Please design the spring that presses an AA cell against its opposite contact and takes the current from its minus end: 2 to 8 N, 15 mA peaks, 0 to 55 °C. We need 100,000 a year, two per product.

Heights are from the board's back face, positive toward the bay's ceiling; distances are from the inner face of the bay's end wall. The board is 1.6 thick and has two 1.3 holes, 4 apart, centred 5.7 outside that face. A floor lies at height -3.25. The end wall has an opening 6.6 wide from that floor upward.

The cell's axis is at height 1.05. Its flat end stands 0.9 to 1.9 inside the wall face, depending on the cell. The user presses the cell in square, from the floor side toward the ceiling, and it must not catch.

A coil spring would catch a cell that comes in sideways, so this is a leaf that the cell can ride up. It is stainless 301 strip, 0.25 thick and 6 wide, blanked, formed on a multi-slide and nickel plated for soldering.

Two pins go up through the board from behind and stand 1.2 out of its front. From there the strip runs just above the floor, through the opening, and rises toward the ceiling, leaning about 20° into the bay. The leaf's root is on the side the cell comes from, so the cell meets a slope and pushes it back.

Past the crest the tip bends back by 1 mm, and the cell bears on a smooth bend, not a cut edge. Bends are 1.0 inside.

This is the shape with a cell in place. The leaf is formed 14° further into the bay to give the push, estimated at 2 to 7 N and still to be measured.

The model, in CadQuery:

```python
"""Minus contact.

Drawn upside down: z runs away from the bay's ceiling, and a height from the board's back face is -2.8 - z.
y points out of the bay, and y = 0 lies 0.125 inside the end wall's inner face.
BOARD_Z and MINUS_Z are counted from the product's back, toward the ceiling.
"""

import cadquery as cq

BOARD_Z = 10.4
STRIP_T, STRIP_W, STRIP_R, SPAN = 0.25, 6, 1, 5.8
PIN_W = 1
PIN_PITCH = 4
PIN_L = 2.8
MINUS_Z = 7.6
MINUS_PATH = [(SPAN, MINUS_Z - BOARD_Z - PIN_L), (SPAN, 0), (1.5, 0), (-0.93, -6.7), (0.1, -8.3)]  # the leaf rises from the bay's mouth, so a cell rides up it
path = MINUS_PATH


def beside(points, distance):
    """The polyline moved to its left by distance, with sharp corners."""
    points = [cq.Vector(*p) for p in points]
    along = [(b - a).normalized() for a, b in zip(points, points[1:])]
    normals = [cq.Vector(-d.y, d.x) for d in along]
    moved = []
    for p, n, m in zip(points, normals[:1] + normals, normals + normals[-1:]):
        q = p + (n + m) * (distance / (1 + n.dot(m)))
        moved.append((q.x, q.y))
    return moved


# every bend turns left, so the left side is the inside of the bends
inner = beside(path, STRIP_T / 2)
outer = beside(path, -STRIP_T / 2)

strip = (
    cq.Workplane("YZ", origin=(-STRIP_W / 2, 0, 0))
    .polyline(inner + outer[::-1])
    .close()
    .extrude(STRIP_W)
)
for side, radius in ((inner, STRIP_R), (outer, STRIP_R + STRIP_T)):
    for y, z in side[1:-1]:
        strip = strip.edges("|X").edges(cq.selectors.NearestToPointSelector((0, y, z))).fillet(radius)

pin_plane = cq.Workplane("XY", origin=(0, SPAN, path[0][1]))
pins = pin_plane.rarray(PIN_PITCH, 1, 2, 1).box(PIN_W, 2, 2 * PIN_L)
around_pins = pin_plane.box(2 * STRIP_W, 2, 2 * PIN_L).cut(pins)

result = strip.cut(around_pins)
```
